The tail cabinet of a camera crane holds its power pack, weighs about 475 kg and is open at the back; one lid a year closes its top and ties its corner posts together. Sizes are from the middle of the front edge, with left and right as seen from the open back. The cabinet is 410 mm deep and 556 mm wide. Its rear posts, 25.4 mm square with M12 threads in their tops, are centred 397.3 mm back and 262.3 mm to either side. A 2.6 kg motor starter, its case 150 mm deep and 300 mm wide, sits on top, centred 75 mm back and 70 mm to the left, with M6 screws 330 mm apart across the cabinet and its cables leaving below its middle. An accumulator's gas valve, 30 mm thick, ends just below the lid, 206 mm back and 113 mm to the right, and is charged from above. An M5 earth screw is needed beside the starter.

The lid is structure as well as cover, so it is 6.35 mm S235 plate and not sheet. It is laser-cut to the cabinet's 410 × 556 mm and welded round the front and sides. At the open back, two 13.5 mm holes let M12 screws tie it to the rear posts.

The thickness also serves the small screws. The starter's M6 threads and the M5 earth thread are cut in the plate itself, with about six and eight turns, so no nuts are needed inside a full cabinet.

Two holes of 64 mm do the rest. One lies under the starter and passes its cables and glands. The other stands over the gas valve and leaves 17 mm all round it for the charging adaptor. It clears the starter's case by 33 mm, so the accumulator can be charged with everything in place.

The part in CadQuery (millimetres):

```python
"""Cabinet lid. x runs toward the open back from a point 110 mm ahead of the front edge, and y to the right from the middle; the underside is at z = 0."""

import cadquery as cq

GAUGE11 = 3.04
PLATE6 = 6.35
INCH = 25.4
CLEAR = {3: 3.4, 4: 4.5, 5: 5.5, 6: 6.6, 8: 9, 10: 11, 12: 13.5, 16: 17.5, 20: 22}
WAY_D = 48
CABINET_FRONT = 110
CABINET_REAR = 520
CABINET_W = 556
BALLAST_X = 316
ACCUMULATOR_Y = 113
CHARGING_HOLE = 64
STARTER_AT = (CABINET_FRONT + 75, -70)
STARTER_SCREWS = 330

CABINET_EARTH = (STARTER_AT[0] + 90, STARTER_AT[1] + 75)
PANEL_Y = CABINET_W / 2 - GAUGE11 - INCH / 2
CABINET_POSTS = [(CABINET_REAR - INCH / 2, s * PANEL_Y) for s in (-1, 1)]

lid = (
    cq.Workplane("XY")
    .moveTo((CABINET_FRONT + CABINET_REAR) / 2, 0)
    .rect(CABINET_REAR - CABINET_FRONT, CABINET_W)
    .extrude(PLATE6)
    .edges("|Z")
    .fillet(5)
    .faces(">Z")
    .workplane(origin=(0, 0, PLATE6))
    .pushPoints([(STARTER_AT[0], STARTER_AT[1] + s * STARTER_SCREWS / 2) for s in (-1, 1)])
    .hole(6)
    .pushPoints([STARTER_AT])
    .hole(WAY_D + 16)  # under the starter's glands
    .pushPoints([(BALLAST_X, ACCUMULATOR_Y)])
    .hole(CHARGING_HOLE)  # over the accumulator's gas valve
    .pushPoints([CABINET_EARTH])
    .hole(5)
    .pushPoints(CABINET_POSTS)
    .hole(CLEAR[12])
)

result = lid
```
